- The front shell of a small drone. It carries the lights and covers the radio aerial, so no metal and no metallic paint.
- Datum in mm: x from the centre line, y forward of the rotor square's middle, z from the floor.
- Behind it: a V-shaped frame wall, outer face at y = 13.3 in the middle and 24.5 at x = ±15.
- Fixing points: frame spigots 2.3 across and 0.5 long at (±12.2, 23), pointing down from z = 12.7, under bosses 3.1 across that reach up to z = 16.4. The belly shell comes up to z = 11.7 there, as far forward as y = 24.8, with a screw through each spigot.
- Light board: x = ±11.5, z = 13.5 to 22.1, front face at y = 33.5, with a 1.4 x 4 screw at x = 0, z = 16.
- Headlight lenses at x = ±8.9, z = 15.3: barrel 4.26, flange 5.2 across and 1.05 thick.
- Status guides at x = ±7.4, z = 20.2, tilted 14 degrees: 3.6 x 1.2, with feet 4.6 across and 1.05 thick.
- Main board: z = 12.2 to 13, with its front end at y = 22.4, x = ±9.9. The aerial runs on from there at x = -0.8 to 5.8, up to y = 30.5.
- Propellers sweep above z = 30.
- Load: 1.1 N, from 3 g in a 20 N landing.
- 200,000 a year.

Radio must pass and the surface is seen, so this is coloured ABS, 1 mm thick over most of the hood. A solid face would be about 3 mm thick round the screw boss and outboard of the status windows, and would show sink marks. So it is cored out from behind, to walls of about 1 to 1.5 mm. The boss stands free in this hollow, which also leaves the guides' seats open above, as far as the face's own wall.

It is a cup that leaves its mould along its length. The lamp barrels, status windows and screw boss all point that way, so they need no slides. Only the two fixing holes do, and one slide from below forms both.

Round the lamps and status windows the inside of the face lies at y = 34.6, 1.1 mm ahead of the light board. Lens flanges and guide feet, 1.05 mm thick, are trapped in that gap. One screw in the central boss thus holds the board and four clear pieces.

At the rear, two ears 1 mm thick have 2.38 mm holes that hook over the spigots. They place the nose before the belly goes on; the belly's screws then clamp them. At 1.1 N the ears are hardly loaded. Just ahead of y = 24 a plain hood's floor would hang 0.1 mm below the ears and meet the belly's flange first. So beside and under the ears it is cut back to z = 11.7 as far as y = 25, 0.2 mm past the flange.

The rim follows the frame's V with 0.05 mm to spare at its foot and 0.27 mm at the top, where the frame's wall is thinner. Ribs along the hood and louvres beside the lamps shape its face.

The model, in CadQuery:

```python
"""Nose."""

import math
import cadquery as cq

DRAFT = 0.6
APEX, SWEEP, TRUSS_T, TRUSS_BASE = 12.4, 0.75, 1.5, 5
FLOOR = 14.5
NOTCH_W = 10.3  # the frame wall is open this far to each side, for the main board
PILOT = 1.1
BOSS_D = 3.1
FRONT_SCREW, FRONT_BOSS_TOP = (12.2, 23), 16.4
SPIGOT_D, SPIGOT_H = 2.3, 0.5  # the nose's ears hook over these
LIGHT_SCREW_Z = 16
WALL = 1
NOSE = [(12, 28.3, (9.7, 27.7), (12.8, 26.3), (14, 21), (14.1, 14), (13.2, 11.2)), (24, 26.7, (9.6, 26.2), (12.4, 24.9), (13.7, 20.3), (13.8, 14), (12.8, 11.6)),
        (33, 24.6, (9.6, 24.3), (12, 23.3), (13.3, 19.3), (13.4, 14.3), (11.9, 12.3)), (42.5, 21.5, (9.6, 21.9), (11.3, 21.3), (12.5, 18.2), (12.6, 14.8), (10.6, 13.1))]
FACE_SIDE = [(37.2, 8), (41.2, 17.6), (41.6, 21), (40.4, 23.5)]  # (y, z)
FACE_PLAN = [(0, 42), (4, 41.6), (10, 40.4), (14.5, 37)]
CHIN = [(22, 7.7, 7.7), (35, 7.1, 9.7)]  # y, half width, underside
BEAK = [(33, 3.7, 9.3), (41, 2.3, 11)]
LAMP_X, LAMP_Z, LAMP_D, LAMP_FRONT, LENS_FLANGE = 8.9, 15.3, 4.3, 38.6, 5.2
POCKET, POCKET_Y = [(4.3, 17.7), (9.9, 19.1), (15, 18.9), (15, 9), (2.9, 9), (2.9, 11.5)], 35.6
SHIELD = [(0, 21.2), (2.8, 21.2), (3.6, 18), (1.7, 11.8), (0, 11.8)]
EYE_X = 7.4
EYE_Z = 20.2
EYE_TILT = 14
EYE_W = 3.6
EYE_H = 1.2
EYE_SOCKET = [(9.5, 21.5), (6.2, 21.3), (4.8, 18.8), (9.5, 19.9)]
# the hollow behind the face, between the lamps and over the status windows, and the wall left ahead of it
FACE_CORE, FACE_WALL = [(0, 13), (2.3, 13), (3.2, 17.9), (4.5, 19.2), (4.3, 19.95), (10.2, 21.4), (10.5, 20.1), (14, 20.1), (14, 25), (0, 25)], 1.5
CHEEK_RIB = [(22, 14.25), (35.5, 13.6)]  # (y, x) of its crest
CHEEK_RIB_Z = 16
NOSE_FLOOR, NOSE_JOINT = 34.6, 24  # the inside of the face; the joint with the belly
BELLY_TOP = 11.7
BOARD = [(0, -21.7), (8.9, -21.7), (8.9, -17.3), (11.8, -17.3), (11.8, 18.6), (9.9, 18.6), (9.9, 22.4)]
LIGHT_BOARD_Y = 33.5  # its front face
HAND = (1, -1)
FAR = 60


def slope(degrees):
    return math.tan(math.radians(degrees))


def both(half):
    """A whole outline from its right half."""
    return [*half, *((-x, y) for x, y in reversed(half) if x)]


def across(axis, at):
    """The workplane across an axis. Outlines on it are (y, z), (x, z) or (x, y)."""
    if axis == "x":
        return cq.Workplane("YZ", origin=(at, 0, 0))
    if axis == "y":
        return cq.Workplane("XZ", origin=(0, at, 0))
    return cq.Workplane("XY", origin=(0, 0, at))


def outline(axis, at, points, radius=0, grow=0):
    """A flat outline across an axis, with rounded corners, grown or shrunk all round."""
    threes = lambda ring: zip([ring[-1], *ring], ring, [*ring[1:], ring[0]])
    points = [b for a, b, c in threes(points) if abs((b[0] - a[0]) * (c[1] - b[1]) - (b[1] - a[1]) * (c[0] - b[0])) > 1e-9]
    if sum(a[0] * b[1] - a[1] * b[0] for a, b, _ in threes(points)) < 0:
        points.reverse()
    corners = []
    for a, b, c in threes(points):
        u, v = cq.Vector(b[0] - a[0], b[1] - a[1]).normalized(), cq.Vector(c[0] - b[0], c[1] - b[1]).normalized()
        corner = cq.Vector(b[0], b[1]) + cq.Vector(u.y + v.y, -u.x - v.x) * (grow / (1 + u.dot(v)))
        half = math.acos(u.dot(v)) / 2
        setback = r_tan = radius * math.tan(half)
        middle = corner + (v - u).normalized() * (radius * (1 / math.cos(half) - 1))
        corners.append((corner - u * setback, middle, corner + v * r_tan))
    sketch = across(axis, at).moveTo(corners[0][0].x, corners[0][0].y)
    for i, (start, middle, end) in enumerate(corners):
        if i:
            sketch = sketch.lineTo(start.x, start.y)
        if radius:
            sketch = sketch.threePointArc((middle.x, middle.y), (end.x, end.y))
    return sketch.close()


def prism(axis, start, end, points, radius=0):
    """An outline extruded along an axis."""
    length = start - end if axis == "y" else end - start  # the XZ plane faces -y
    return outline(axis, start, points, radius).extrude(length)


def lofted(axis, sections, radius=0, grow=0, ruled=True):
    """A solid through outlines, each given with its place along the axis."""
    wires = [outline(axis, at, points, radius, grow).val() for at, points in sections]
    return cq.Workplane(obj=cq.Solid.makeLoft(wires, ruled))


def tapered(axis, points, rows, radius=0):
    """A solid through one outline, grown by its own amount at each place along the axis."""
    wires = [outline(axis, at, points, radius, grow).val() for at, grow in rows]
    return cq.Workplane(obj=cq.Solid.makeLoft(wires, True))


def rectangle(u0, u1, v0, v1):
    return [(u0, v0), (u1, v0), (u1, v1), (u0, v1)]


def pair(shape):
    """A shape on the right, and its mirror image on the left."""
    return shape.mirror("YZ", union=True)


def truss_y(x, side=0, z=TRUSS_BASE):
    """y on the right half of the V-shaped frame wall: side 1 is its outer face, -1 its inner face."""
    return APEX + SWEEP * x + side * (TRUSS_T / 2 - (z - TRUSS_BASE) * slope(DRAFT)) * math.hypot(1, SWEEP)


def nose_body(wall=0):
    sections = [(y, both([(0, top), *rest])) for y, top, *rest in NOSE]
    return lofted("y", sections, 1.7 - wall, -wall, ruled=False)


def chin(rows, wall=0):
    return lofted("y", [(y, [(w + 0.3, 15.5 - y / 40), (-w - 0.3, 15.5 - y / 40), (-w + 0.4, z), (w - 0.4, z)]) for y, w, z in rows], 1.2 - wall, -wall)


def face(back=0):
    """All that lies behind the face."""
    side = prism("x", -20, 20, [(0, 0), (FACE_SIDE[0][0] - back, 0), *((y - back, z) for y, z in FACE_SIDE), (30, 32), (0, 32)], 1)
    return side.intersect(prism("z", 0, 35, both([(0, 0), (FACE_PLAN[-1][0], 0), *((x, y - back) for x, y in reversed(FACE_PLAN))])))


def hood_rib(x0, x1, x2, x3, rise):
    """A rib along the hood, from x0 to x1 wide at the frame wall and x2 to x3 at the face."""
    rows = []
    for y, top, (crown_x, crown_z), *_ in NOSE:
        t = (y - NOSE[0][0]) / (NOSE[-1][0] - NOSE[0][0])
        a, b = x0 + (x2 - x0) * t, x1 + (x3 - x1) * t
        z = top + (crown_z - top) * abs(a + b) / 2 / crown_x
        rows.append((y, [(a - 0.15, z - 0.7 + 0.2 * t), (b + 0.15, z - 0.7 + 0.2 * t), (b - 0.1, z + rise * (1 - t / 2)), (a + 0.1, z + rise * (1 - t / 2))]))
    return lofted("y", rows, 0.25, ruled=False)


def along_y(x, z, y0, y1, d0, d1):
    start, way = cq.Vector(x, y0, z), cq.Vector(0, 1, 0)
    if d0 == d1:
        return cq.Workplane(obj=cq.Solid.makeCylinder(d0 / 2, y1 - y0, start, way))
    return cq.Workplane(obj=cq.Solid.makeCone(d0 / 2, d1 / 2, y1 - y0, start, way))


def eye_place(hand):
    return cq.Location((hand * EYE_X, LIGHT_BOARD_Y, EYE_Z), (0, 1, 0), -hand * EYE_TILT) * cq.Location((0, 0, 0), (1, 0, 0), -90)


def eye_seat(hand):
    w, h, depth = EYE_W / 2 + 0.12, EYE_H / 2 + 0.12, 7.6
    seat = tapered("z", rectangle(-w, w, -h, h), [(0, 0), (depth, -depth * slope(DRAFT))], 0.4)
    return cq.Workplane(obj=seat.val().moved(eye_place(hand)))


def nose_rear():
    """All that lies behind the nose's rim."""
    y = lambda x: truss_y(x, 1, 11) + 0.05
    x, screw_y = FRONT_SCREW
    return (
        prism("z", -20, FAR, both([(0, -5), (FAR, -5), (FAR, y(15)), (15, y(15)), (0, y(0))]))
        .union(prism("y", -5, NOSE_JOINT, rectangle(-FAR, FAR, -20, BELLY_TOP)))
        .union(pair(prism("y", -5, NOSE_JOINT + 1, rectangle(x - 2, 20, -20, BELLY_TOP))))  # the belly's flange reaches past the joint under the ears
        .union(prism("y", -5, BOARD[-1][1] + 0.4, rectangle(-NOTCH_W, NOTCH_W, 0, FLOOR + 0.3)))
        .union(pair(prism("y", -5, screw_y + BOSS_D / 2 + 0.15, rectangle(x - BOSS_D / 2 - 0.15, 20, BELLY_TOP + WALL, FRONT_BOSS_TOP + SPIGOT_H + 0.3))))
    )


def nose_room():
    """The hollow of the nose, with the seats of its lenses and light guides and the boss for the light board."""
    room = (
        prism("z", 0, 40, rectangle(-20, 20, 0, NOSE_FLOOR))
        .union(face(FACE_WALL).intersect(tapered("y", both(FACE_CORE), [(NOSE_FLOOR - 1, 0), (41, -0.08)], 0.3)))  # cores the face out
        .intersect(nose_body(WALL))
        .union(chin([CHIN[0], (33.6, 7.16, 9.5)], WALL))
        .union(face(FACE_WALL).intersect(lofted("y", [(33, rectangle(-2, 2, 10.9, 14.2)), (39, rectangle(-1.2, 1.2, 11.9, 13.9))], 0.5)))
    )
    for hand in HAND:
        room = (
            room.union(along_y(hand * LAMP_X, LAMP_Z, 20, NOSE_FLOOR, 6.1, LENS_FLANGE + 0.15))
            .union(along_y(hand * LAMP_X, LAMP_Z, NOSE_FLOOR - 1, LAMP_FRONT + 1, LAMP_D + 0.1, LAMP_D))
            .union(eye_seat(hand))
        )
    return (
        room.cut(along_y(0, LIGHT_SCREW_Z, LIGHT_BOARD_Y, 40, BOSS_D, BOSS_D + 0.14))
        .union(along_y(0, LIGHT_SCREW_Z, LIGHT_BOARD_Y - 1, LIGHT_BOARD_Y + 5.4, PILOT, PILOT))  # runs on past the screw, so that the boss's root isn't solid
    )


def nose_ear_hole():
    return cq.Workplane("XY").moveTo(*FRONT_SCREW).circle(SPIGOT_D / 2 + 0.04).extrude(BELLY_TOP + WALL)


def make_nose():
    x, y = FRONT_SCREW
    cheek_rib = lofted("y", [(at, [(crest - 0.8, CHEEK_RIB_Z - w), (crest, CHEEK_RIB_Z - w / 3), (crest, CHEEK_RIB_Z + w / 3), (crest - 0.8, CHEEK_RIB_Z + w)]) for (at, crest), w in zip(CHEEK_RIB, (1.1, 0.8))])
    nose = (
        nose_body()
        .union(hood_rib(-1.5, 1.5, -0.9, 0.9, 1.1))
        .union(pair(hood_rib(7.2, 9.8, 7.4, 9, 0.6)))
        .union(chin(BEAK))
        .union(pair(cheek_rib))
        .intersect(face())
        .cut(prism("y", 36, 45, both(SHIELD), 0.5).cut(face(0.25)))
        .cut(pair(prism("y", 36, 45, EYE_SOCKET, 0.3).cut(face(0.5))))
        .cut(pair(tapered("y", POCKET, [(POCKET_Y, -0.3), (43, 0.2)], 0.6)))
        .union(chin(CHIN))
        .union(pair(along_y(LAMP_X, LAMP_Z, NOSE_JOINT + 0.1, LAMP_FRONT, 7.9, LAMP_D + 2.3)))
    )
    for z, x0, x1 in ((13.2, 3.4, 5.7), (17.3, 11.2, 12.5), (15.6, 11.8, 12.8), (13.9, 11.5, 12.5)):  # louvres beside the lamps
        nose = nose.union(pair(prism("y", POCKET_Y - 0.3, POCKET_Y + 0.9, rectangle(x0, x1, z - 0.35, z + 0.35), 0.2)))
    ear = prism("z", BELLY_TOP, BELLY_TOP + WALL, [(x - 1.85, y - 1.9), (x + 0.5, y - 1.9), (x + 1.85, y - 0.85), (x + 1.8, y + 1.2), (x - 0.2, y + 3.2), (x - 1.85, y + 3.2)])
    return nose.cut(nose_rear()).cut(nose_room()).union(pair(ear)).cut(pair(nose_ear_hole()))


result = make_nose()
```
